- Sets the height of the pusher plates in a hand slicer, where the plates run between fixed blades, the top one above the last.
- Stack: six plates, each 2 mm thick, at a pitch of 9.5 mm, clamped on two M6 screws. One spacer lies under each plate on each screw; the lowest pair stands on a flat deck.
- Errors add up over six levels, and a plate has only 3.3 mm to the nearest blade.
- At full stroke the blade edges stop 9.1 mm from each screw's axis.
- Tomato juice, daily washing.
- Twelve in a slicer, 18,000 a year.

Pitch less plate gives the length: 9.5 - 2 = 7.5 mm. Held within 0.05 mm, six in a row are at most 0.3 mm out, a small part of the 3.3 mm gap.

The outside diameter is a balance. A wide spacer supports the thin plate better, but the blade edges come within 9.1 mm of the axis. At 14 mm across it stays 2.1 mm short of them. The bore is 6.2 mm, close on the M6 screw, so the stack stays in line.

It is turned from bright 6061-T6 bar and tumbled. At 18,000 a year a plain ring with no other feature is quick to part off.

CAD program (CadQuery, mm):

```python
"""Spacer."""

import cadquery as cq

PITCH = 9.5
PLATE_T = 2
POST_HOLE_D, SPACER_D = 6.2, 14
SPACER_H = PITCH - PLATE_T

result = (
    cq.Workplane("XY")
    .circle(SPACER_D / 2)
    .circle(POST_HOLE_D / 2)
    .extrude(SPACER_H)
)
```
